Please design the lid of a small camera robot's hull. It closes the hull against splashes, carries the camera head, and comes off for service. We need 100 a year.

Datum: the lid's middle, x to the robot's left, y to the tail.
- Hull: 203 mm wide, its top flat for 222 mm of its length. M3 threads at (±93, 0), (±93, ±73), (±93, ±102.5) and (0, ±102.5), some in bent flanges. Foam 1.5 mm thick lies between and must end at 1 mm all round.
- Pan servo: its case, 20 x 40 mm, hangs through, centred at (38, -55), with a 2.6 mm lead on its nose end. Its frame takes M3 screws from below at (24.5 and 51.5, -79, -51 and -30). Foam under the frame seals round the case, above its lead.
- M20 cable glands at (-43, 38) and (49, 64).
- M3 cable clips at (-29, 52), (-21, 82) and (80.4, 43.9).

The head, 0.8 kg with its accessory, overhangs with 0.5 N m. Tyres leave 208 mm of width.

The lid is flat and full of holes, so I laser it from 5052 sheet and add no bends. It is 203 x 221 mm with 3 mm corners, which leaves 2.5 mm to each tyre.

I choose 3 mm sheet. The foam pushes up between screws as much as 93 mm apart, and a limp lid would bow and leak there. The same thickness gives the head a firm seat.

Tightening by feel won't stop foam at 1 mm. Each of the twelve hull screws therefore passes a pressed-in spacer with a 1 mm collar, which needs a 4.8 mm hole.

The servo window is 20.5 x 41 mm, with a 4 mm wide notch toward the nose, so the case goes in with its lead laid flat on it. The six frame holes are 3.4 mm and the gland holes 20.2 mm. The clips get 4.2 mm holes for clinch nuts, so nobody has to hold a nut under the lid.

The part in FreeCAD (millimetres):

```python
"""Deck."""

import FreeCAD as App
import Part
from FreeCAD import Vector

SIDES = (-1, 1)
M3_CLEAR = 3.4
CLINCH_HOLE = 4.2  # self-clinching nut or standoff M3
HULL_W = 203
DECK_T = 3
DECK_SPACER_HOLE = 4.8
DECK_L, DECK_R = 221, 3
DECK_X, DECK_Y, DECK_END_Y = 93, 73, 102.5
NUT_HOLES = [(x * DECK_X, y) for x in SIDES for y in (-DECK_Y, 0, DECK_Y)] + [(x * DECK_X, y * DECK_END_Y) for y in SIDES for x in SIDES]
POST_HOLES = [(0, y * DECK_END_Y) for y in SIDES]
GLANDS = [(-43, 38), (49, 64)]  # both outside the room that the head sweeps in pan and tilt together
GLAND_HOLE = 20.2
CLIP_REACH = 11
CLIP_PITCH = 9


def place(x, y, angle=0):
    return App.Placement(Vector(x, y, 0), App.Rotation(Vector(0, 0, 1), angle))


CLIP_PAIR = place(-25, 67, -15)
ANCHORS = {"video": (CLIP_PAIR * place(0, -CLIP_PITCH / 2), -1), "head": (CLIP_PAIR * place(0, CLIP_PITCH / 2), 1), "tilt": (place(72, 51, -130), 1)}
DECK_CLIPS = [at * place(0, 0, 90 + 90 * side) * place(0, -CLIP_REACH) for at, side in ANCHORS.values()]
CLIP_HOLES = [(clip.Base.x, clip.Base.y) for clip in DECK_CLIPS]
SERVO_L = 40
SERVO_W = 20
SERVO_NEAR = 10
SERVO_MID = SERVO_L / 2 - SERVO_NEAR
SERVO_PLAY, SERVO_END_PLAY, WINDOW_RELIEF = 0.25, 0.5, 1
LEAD_NOTCH = 4  # the lead passes it, laid flat on the case; the foam under the servo's frame covers it
PAN = dict(width=33.5, lug_y=14)
LUG = 6.5
PAN_TAIL_Y = 35
PAN_TAIL_HOLES = [(x * (PAN["width"] - LUG) / 2, PAN_TAIL_Y) for x in SIDES]
PAN_X, PAN_Y = 38, -65  # the pan axis, 10 mm nearer the nose than the middle of the servo's case


def corners(at, size):
    return [(at[0] + x * size[0] / 2, at[1] + y * size[1] / 2) for x in SIDES for y in SIDES]


def frame_holes(frame):
    return corners((0, 0), (frame["width"] - LUG, 2 * frame["lug_y"]))


def rounded_plate(width, length, radius, x=0, y=0):
    box = Part.makeBox(width, length, DECK_T, Vector(x - width / 2, y - length / 2, 0))
    upright = [e for e in box.Edges if e.BoundBox.ZLength > DECK_T / 2]
    return box.makeFillet(radius, upright)


def holes(points, diameter):
    return [Part.makeCylinder(diameter / 2, DECK_T, Vector(x, y, 0)) for x, y in points]


def servo_window():
    window = rounded_plate(SERVO_W + 2 * SERVO_PLAY, SERVO_L + 2 * SERVO_END_PLAY, WINDOW_RELIEF, 0, SERVO_MID)
    notch = rounded_plate(LEAD_NOTCH, 2 * LEAD_NOTCH, 1.5, 0, -SERVO_NEAR)
    return window.fuse(notch).removeSplitter()


deck = rounded_plate(HULL_W, DECK_L, DECK_R)
deck = deck.cut(servo_window().translated(Vector(PAN_X, PAN_Y, 0)))

pan_holes = [(PAN_X + x, PAN_Y + y) for x, y in frame_holes(PAN) + PAN_TAIL_HOLES]
deck = deck.cut(
    holes(NUT_HOLES + POST_HOLES, DECK_SPACER_HOLE)
    + holes(GLANDS, GLAND_HOLE)
    + holes(CLIP_HOLES, CLINCH_HOLE)
    + holes(pan_holes, M3_CLEAR)
)

result = deck.removeSplitter()
Part.show(result)
```
